Two overhead arms hold a patient's harness, and a tube ties them together at their hinges. This piece closes each end of that tube and gives the arm's screw its thread.

- Datum: the arm's flat inner face.
- The tube is aluminium, 28 mm outside and 25.6 mm in the bore. It ends 1.5 mm short of the face.
- An M8 screw comes through the arm on the tube's axis and reaches 17 mm past the face.
- The arm must be clamped hard, without pulling on the tube.
- Load: 43 N m of bending at each end, when a patient of 100 kg sways by 10°.
- The joint is never taken apart between plug and tube; the screw may be.
- 600 a year.

The screw must clamp the arm against something solid, so the plug has a flange 1.5 mm thick that fills the gap between tube and arm. At 27.8 mm it is almost as wide as the tube. The sway then pulls the screw with about 43 / 0.0139 = 3.1 kN; a narrower flange would ask more.

Behind the flange, a spigot of 25.4 mm goes 20 mm into the tube. That leaves 0.1 mm all round for glue, over an area of about 1,600 mm². A small chamfer starts it into the bore.

The M8 thread runs right through, 21.5 mm long, so all 17 mm of the screw can bear. That is about two diameters, enough in 6061-T6, and a through hole is simple to tap. The plug is round throughout and is turned from bar.

The model, in CadQuery:

```python
"""Top plug. z = 0 is the tube's end; +z points to the arm, whose inner face lies at z = 1.5."""

import cadquery as cq

LEAD_IN = 0.5
TOP_BAR_D, TOP_BAR_WALL, TOP_PLUG = 28, 1.2, 20  # the tube's outside diameter and wall, and the spigot's length
BAR_FLANGE = 1.5
BOND = 0.1

d = TOP_BAR_D
wall = TOP_BAR_WALL
length = TOP_PLUG

r = d / 2 - wall - BOND
plug = (
    cq.Workplane("XZ")
    .polyline([
        (4, -length),
        (r - LEAD_IN, -length),
        (r, LEAD_IN - length),
        (r, 0),
        (d / 2 - BOND, 0),
        (d / 2 - BOND, BAR_FLANGE),
        (4, BAR_FLANGE),
    ])
    .close()
    .revolve(360, (0, 0, 0), (0, 1, 0))
)

result = plug
```
